Behind a toy robot's tinted lens, this part blocks all light except two eyes of two rings each. With x across, y rearward and z up, it fills an opening 76 mm wide and 54.4 mm high (z = 67.6 to 122; superellipse exponents 4 above and 7.5 below; half width 5% more at the top, 5% less at the bottom). It lies between the lens, which is bonded to its rim, and a ledge, spheres of radius 338.6 and 337.6 about y = 317.5, z = 63.0. A diffuser's raised rings enter it from behind at x = ±17.8, z = 94: ellipses with half axes 13.4 x 11.9 and 7.6 x 6.6, 2.3 wide, parted by a 2 mm level gap. A light box, whose cups bear on the diffuser and whose 1.2 mm back plate has its front at y = -9.2 and rests on the shell, is pulled toward it by two 2.2 x 6.5 tapping screws at x = 0, z = 82.5 and 105.5. Yearly need: 100,000.

Lens and ledge leave exactly 1 mm, so the mask is a 1 mm spherical plate with 0.12 mm of play at its edge. Dark ABS is opaque at that thickness, moulds cheaply and takes tapping screws.

The ring windows are 0.06 mm larger all round than the diffuser's rings, which then fill them with hardly any stray light. A closed ring would leave its centre loose. The level gap solves that: bridges about 1.9 mm wide cross each eye there and carry the islands.

Two bosses, 4.2 mm across at the tip, reach back 10.3 and 8.2 mm to the light box. Each has a 1.75 mm cored hole for the screw, which goes in 5.3 mm; less its 1.8 mm point and the hole's 0.4 mm countersink, about 3.1 mm bites fully. The holes stop just behind the plate, so nothing shows in front. The screws are meant to clamp the shell between mask and box, so that the face, with its lens bonded on, needs no other fastening. For that they need a gap to draw up. With the box's seats on the shell at y = -9.2 there is none: bosses and cups meet box and diffuser just as the box comes to rest, and the mask can stay loose on its ledge. Shorter bosses alone don't help, since the cups then take the screws' pull. Before the shell is made, its designer is therefore asked to move the seats 0.3 mm rearward, to y = -8.9, while the bosses still end at y = -9.2; the screws then bend the box's plate toward the bosses and press the mask home. The cups stay up to 0.25 mm off the diffuser at its outer ends, but its rings, 0.9 mm high, can't leave their windows.

The model, in CadQuery:

```python
"""Eye mask. Opaque but for the rings; the lens is bonded to its rim."""

import math
import cadquery as cq

DRAFT = 0.6
FACE = (38, 67.6, 122, 4, 7.5, 0.05)
FACE_Y, FACE_Z, FACE_R, FACE_TILT = -21, 95, 340, 5.4
FACE_CENTRE = (0, FACE_Y + FACE_R * math.cos(math.radians(FACE_TILT)), FACE_Z - FACE_R * math.sin(math.radians(FACE_TILT)))
LENS_SUNK, LENS_T, LENS_PLAY = 0.4, 1, 0.12
MASK_T = 1
MASK_FRONT = LENS_SUNK + LENS_T
MASK_BACK = MASK_FRONT + MASK_T
EYE_X, EYE_Z = 17.8, 94
EYE_RINGS, EYE_LINE, EYE_SPLIT = [(13.4, 11.9), (7.6, 6.6)], 2.3, 2  # half width and half height of each ring
BOX_Y = -9.2  # the bosses end here, 0.3 before the seats asked of the shell for the light box, so that the screws draw the mask home
BOX_SCREW_Z = 11.5
PILOT = 1.75
BOSS_D = 4.4


def tan(degrees):
    return math.tan(math.radians(degrees))


def squircle(angle, full):
    """A point of the unit outline that runs from a circle (2) toward a square."""
    c, s = math.cos(angle), math.sin(angle)
    r = (abs(c) ** full + abs(s) ** full) ** (-1 / full)
    return r * c, r * s


def half_outline(half, z0, z1, above, below, widen, count=24):
    """x and z of the left half of an outline, from bottom to top, closer together in the corners."""
    turns = [math.pi * (k / count - 0.5) for k in range(count + 1)]
    points = [squircle(t + 0.06 * math.sin(4 * t), above if t > 0 else below) for t in turns]
    return [(half * u * (1 + widen * v), (z0 + z1) / 2 + (z1 - z0) / 2 * v) for u, v in points]


def grown(outline, by):
    return (outline[0] + by, outline[1] - by, outline[2] + by, *outline[3:])


def face_y(x, z):
    return FACE_CENTRE[1] - math.sqrt(FACE_R**2 - x * x - (z - FACE_CENTRE[2]) ** 2)


def post(x, z, y0, y1, d, draft=DRAFT):
    """Round, d across at y0, and widening by draft toward y1."""
    length = abs(y1 - y0)
    return cq.Solid.makeCone(d / 2, d / 2 + length * tan(draft), length, cq.Vector(x, y0, z), cq.Vector(0, y1 - y0, 0))


def pilot(x, z, y0, y1, d=PILOT):
    """The cored hole that a screw for plastics cuts into, from its mouth at y0."""
    return post(x, z, y0, y1, d, -0.5)


def behind_face(depth):
    return cq.Workplane("XY", origin=FACE_CENTRE).sphere(FACE_R - depth)


def face_prism(by):
    left = half_outline(*grown(FACE, by))
    right = [(-x, z) for x, z in left[::-1]]
    first, last = math.dist(left[0], left[1]), math.dist(left[-2], left[-1])
    steps = list(range(len(left)))
    return (
        cq.Workplane("XZ", origin=(0, FACE_Y - 10, 0))
        .spline(left, tangents=[(first, 0), (-last, 0)], parameters=steps, scale=False)
        .spline(right, tangents=[(-last, 0), (first, 0)], parameters=steps, scale=False)
        .wire()
        .extrude(-30)
    )


def eye_rings(play=0):
    eyes = [(EYE_X, EYE_Z), (-EYE_X, EYE_Z)]
    rings = cq.Workplane("XZ", origin=(0, -10, 0))
    for a, b in EYE_RINGS:
        rings = (
            rings.pushPoints(eyes)
            .ellipse(a + play, b + play)
            .pushPoints(eyes)
            .ellipse(a - EYE_LINE - play, b - EYE_LINE - play)
            .extrude(20)
        )
    return rings.cut(cq.Workplane("XY", origin=(0, -20, EYE_Z)).box(80, 30, EYE_SPLIT - 2 * play))


def face_plate(front, back):
    return face_prism(-LENS_PLAY).intersect(behind_face(front)).cut(behind_face(back))


mask = face_plate(MASK_FRONT, MASK_BACK).cut(eye_rings(0.06))
for z in (EYE_Z - BOX_SCREW_Z, EYE_Z + BOX_SCREW_Z):
    mask = (
        mask.union(post(0, z, BOX_Y, face_y(0, z) + MASK_BACK - 0.5, BOSS_D - 0.2))
        .cut(pilot(0, z, BOX_Y, face_y(0, z) + MASK_BACK + 0.1))
        .cut(post(0, z, BOX_Y - 0.4, BOX_Y + 0.1, PILOT, 45))
    )

result = mask
```
